A 7.5 kg battery stands upright in the nose of a tracked robot and must neither lift nor tip forward in 3 g jolts; 100 holders are needed a year, and one person must be able to take the pack out from above. From the front face of the wall behind it and the top of the pack, the pack's front face is 99 mm forward, and the wall has two upright slots for M6 screws, 27 mm up and 35 mm either side of the middle, with 2 mm of adjustment up and down. The screws are put in from behind the wall, a 3 mm rubber pad goes on the pack, two lifting straps leave 145 mm free between them, and the hull's rim is 46 mm above the pack.

Holding the pack down and back at once suggests a Z: an upright leg on the wall, a plate over the pack, and a lip down its front. The lip hangs 0.3 mm before the pack and covers its top 22 mm. The width is 110 mm, which passes between the straps.

Upward, 3 g on 7.5 kg is 221 N. It acts about 50 mm from the upright leg, which is weakest at its two 8.7 mm nut holes. The 93 x 2.5 mm left there sees 221 x 50 / 96 = 115 MPa. S235 carries that, and it is laser-cut, folded twice and zinc-plated.

The plate sits 2.6 mm above the pack, so the 3 mm pad is squeezed 0.4 mm, and the wall's slots take up the pack's tolerance. M6 clinch nuts in the upright leg let the screws be driven from behind with nothing to hold in front.

The model, in CadQuery:

```python
"""Battery clamp, in the robot's coordinates: x forward, z up from the ground. The wall's front face is at x = 190, the pack's top at z = 268, the middle at y = 0."""

import cadquery as cq

CLINCH = {3: (4.2, 6.3, 1.5), 4: (5.4, 7.9, 2), 6: (8.7, 11, 4)}  # self-clinching nuts: hole, body, height

SHEET_T = 2.5
CLEARANCE = 75
FLOOR_Z = CLEARANCE + SHEET_T
COVER_SCREW = 6
FRONT_BULKHEAD_X = 187.5
BATTERY, BATTERY_X, MAT_T, MAT_SQUEEZE = (96, 300, 185), 241, 3, 0.4
BATTERY_Z = FLOOR_Z + SHEET_T + MAT_T
CLAMP_Z, CLAMP_W, CLAMP_HOLES = BATTERY_Z + BATTERY[2] + MAT_T - MAT_SQUEEZE, 110, [(-35, 295), (35, 295)]
CLAMP_LIP = BATTERY_X + BATTERY[0] / 2 + 0.3
CLAMP_LINE = [(FRONT_BULKHEAD_X + SHEET_T, 306), (FRONT_BULKHEAD_X + SHEET_T, CLAMP_Z), (CLAMP_LIP, CLAMP_Z), (CLAMP_LIP, CLAMP_Z - 25)]


def bend(x, z):
    """Selects the edge along y through (x, z)."""
    return cq.selectors.NearestToPointSelector((x, 0, z))


wall_x = CLAMP_LINE[0][0]
other = [
    (wall_x + SHEET_T, 306),
    (wall_x + SHEET_T, CLAMP_Z + SHEET_T),
    (CLAMP_LIP + SHEET_T, CLAMP_Z + SHEET_T),
    (CLAMP_LIP + SHEET_T, CLAMP_Z - 25),
]

# The sheet is bent at an inner radius of one thickness
part = (
    cq.Workplane("XZ")
    .polyline([*CLAMP_LINE, *other[::-1]])
    .close()
    .extrude(CLAMP_W / 2, both=True)
    .edges("|Y")
    .edges(bend(*other[1]) + bend(*CLAMP_LINE[2]))
    .fillet(SHEET_T)
    .edges("|Y")
    .edges(bend(*CLAMP_LINE[1]) + bend(*other[2]))
    .fillet(2 * SHEET_T)
)

holes = (
    cq.Workplane("YZ", origin=(wall_x, 0, 0))
    .pushPoints(CLAMP_HOLES)
    .circle(CLINCH[COVER_SCREW][0] / 2)
    .extrude(SHEET_T)
)

result = part.cut(holes)
```
